**Job:** the floor that carries a cargo drone's two battery packs and their sockets.

**Datum:** middle of the top face; y runs to the rear.

- Packs: 14.7 kg each, 220 mm wide by 176 long, centred at y = ±89.5 mm. Flying empty at full thrust reaches 3.3 g, which is 476 N a pack.
- Sockets at y = ±146: 92 × 28 mm bodies on the top face. Two 14 mm studs at x = ±16 and an 8 mm one between them reach down through the floor. M5 threads at x = ±38.
- Side plates: inner faces at x = ±144.9, with M5 screws at y = -95, 0 and 95, 14 mm above the top face.
- Cable bundles of the rear arms pass down at x = ±126, y = -60. They are 15 mm thick, hold the rotors' 52 V power leads and cross the floor at a slant of about 20°.
- Room: a tall case stands in front, from y = -185 on. A low part of it reaches back under the floor, with its roof 4 mm below the top face.
- Rain. 2,000 a year.

A flat floor between two side plates is a sheet job: 5052-H32, which bends without cracking, laser-cut, folded and anodised. The 4 mm of room over the case allows the 3.04 mm gauge.

All four edges turn up to 30 mm above the underside. The side ones, 240 mm long, bolt to the side plates with three screws each, so the packs' weight goes straight into these. The end ones, 200 mm long, only stiffen the free edges. Upward flanges also leave the underside clear of the case.

Each socket has a 56 × 18 mm opening for its studs and two 5.5 mm holes. Slots 72 mm long at the sides pass the cable bundles. Four windows of 68 × 84 mm save about 180 g; the bars between them and the strips under the sockets still carry the packs.

The cable slots run out across the side bends, up to 6 mm above the top face. Closed slots of 18 × 60 mm would stand with bare edges 1.5 mm from the power leads and chafe them through, and would end 3.8 mm from the side bends, inside the die's opening, where the bends would bulge. The edges left in the floor get push-on plastic edging, at most 6 mm deep, as the packs start 7 mm from the slots. With 2 mm of edging on edges and faces, the bundles still have over 20 mm of width, and shift outward by only half a millimetre. At their slant they take up 15 / sin 20° + 7 / tan 20° = 63 mm of length and get 68 mm; slots of 60 mm would leave them only 56 mm. The side plates leave no room for edging on the cut edges in the bends and flanges; these are deburred, and lie almost 5 mm outside the bundles.

The part in FreeCAD (millimetres):

```python
"""Deck. The origin is the middle of the underside, 3.04 mm below the brief's datum; z points up and y to the rear."""

import math
import FreeCAD as App
import Part
from FreeCAD import Vector

X = Vector(1, 0, 0)
Z = Vector(0, 0, 1)
SIDES = (1, -1)
CLEAR = {3: 3.4, 4: 4.5, 5: 5.5, 6: 6.6, 8: 9.0}

BEAM_W = 31.75
SIDE_BEAM = (129, 160)
DECK_Z, DECK_T, DECK_HALF, DECK_FLANGE = -100, 3.04, 184, 24
BATTERY_PLUG = 146


def outline(points, radii):
    """A face with square corners, each rounded by its own radius (0 leaves it sharp)."""
    corners = []
    for i, (p, r) in enumerate(zip(points, radii)):
        u = (points[i - 1] - p).normalize()
        v = (points[(i + 1) % len(points)] - p).normalize()
        corners.append((p + u * r, p + (u + v) * (r * (1 - math.sqrt(0.5))), p + v * r))
    edges = []
    for i, (start, middle, end) in enumerate(corners):
        if radii[i]:
            edges.append(Part.Arc(start, middle, end).toShape())
        edges.append(Part.LineSegment(end, corners[(i + 1) % len(corners)][0]).toShape())
    return Part.Face(Part.Wire(edges))


def oblong(x0, x1, y0, y1, radius):
    points = [Vector(x0, y0, 0), Vector(x1, y0, 0), Vector(x1, y1, 0), Vector(x0, y1, 0)]
    return outline(points, [radius] * 4)


def both(half):
    """The whole outline from its half at +x."""
    return half + [(-x, y) for x, y in reversed(half)]


def flange(a, b, height, t, holes=()):
    """A flange on the edge a to b of a sheet, whose metal lies left of it; it folds up by 90 degrees.
    The inner bend radius is one thickness. holes: (along the edge, up the flat, diameter)."""
    length = (b - a).Length
    way = (b - a).normalize()
    out = way.cross(Z)
    bend = Part.Face(Part.makePolygon([a, b, b + Z * t, a + Z * t, a])).revolve(a + Z * (2 * t), a - b, 90)

    # the inner face of the flat
    o = a + Z * (2 * t) + out * t
    points = [o, o + way * length, o + way * length + Z * height, o + Z * height]
    flat = outline(points, [0, 0, 4, 4]).extrude(out * t)
    for u, v, d in holes:
        flat = flat.cut(Part.makeCylinder(d / 2, t, o + way * u + Z * v, out))
    return [bend, flat]


CARRIER_X = SIDE_BEAM[0] + BEAM_W / 2
DECK_SCREWS, DECK_SCREW_Z = (-95, 0, 95), DECK_Z + 14
PLUG_SCREWS = [(x, s * BATTERY_PLUG) for s in SIDES for x in (-38, 38)]
DUCT = (126, -60)  # where the rear arms' harnesses go down through the deck
DUCT_HALF, DUCT_RISE = 36, 6  # half the slots' length, with room for 2 mm of edging, and their height over the top face


def deck_flanges():
    t = DECK_T
    x, y, up = CARRIER_X - 2 * t, DECK_HALF - 2 * t, DECK_SCREW_Z - DECK_Z - t
    holes = [(120 + at, up, CLEAR[5]) for at in DECK_SCREWS]
    return (
        flange(Vector(x, -120, 0), Vector(x, 120, 0), DECK_FLANGE, t, holes)
        + flange(Vector(-x, 120, 0), Vector(-x, -120, 0), DECK_FLANGE, t, holes)
        + flange(Vector(-100, -y, 0), Vector(100, -y, 0), DECK_FLANGE, t)
        + flange(Vector(100, y, 0), Vector(-100, y, 0), DECK_FLANGE, t)
    )


def deck_web():
    x, y = CARRIER_X - 2 * DECK_T, DECK_HALF - 2 * DECK_T
    half = [(100, -y), (100, 8 - y), (112, 8 - y), (x - 8, -128), (x - 8, -120), (x, -120)]
    points = [Vector(u, v, 0) for u, v in both(half + [(u, -v) for u, v in reversed(half)])]
    web = Part.Face(Part.makePolygon(points + points[:1])).extrude(Z * DECK_T)

    openings = [oblong(-28, 28, s * BATTERY_PLUG - 9, s * BATTERY_PLUG + 9, 4) for s in SIDES]
    openings += [oblong(s * 58 - 34, s * 58 + 34, v - 42, v + 42, 12) for s in SIDES for v in (-58, 58)]
    openings += [oblong(s * (DUCT[0] - 9), s * (CARRIER_X + 9), DUCT[1] - DUCT_HALF, DUCT[1] + DUCT_HALF, 8) for s in SIDES]
    for opening in openings:
        web = web.cut(opening.extrude(Z * DECK_T))
    for u, v in PLUG_SCREWS:
        web = web.cut(Part.makeCylinder(CLEAR[5] / 2, DECK_T, Vector(u, v, 0)))
    return web


t = DECK_T
sheet = deck_web().multiFuse(deck_flanges()).removeSplitter()

for s in SIDES:  # the slots run out across the bends, which would bulge beside a closed slot
    x = s * DUCT[0]
    y0, y1 = DUCT[1] - DUCT_HALF, DUCT[1] + DUCT_HALF
    z0, z1 = -DUCT_RISE, t + DUCT_RISE
    slot = outline([Vector(x, y0, z0), Vector(x, y1, z0), Vector(x, y1, z1), Vector(x, y0, z1)], [2.5] * 4)
    sheet = sheet.cut(slot.extrude(X * (s * 20)))

result = sheet.removeSplitter()
Part.show(result)
```
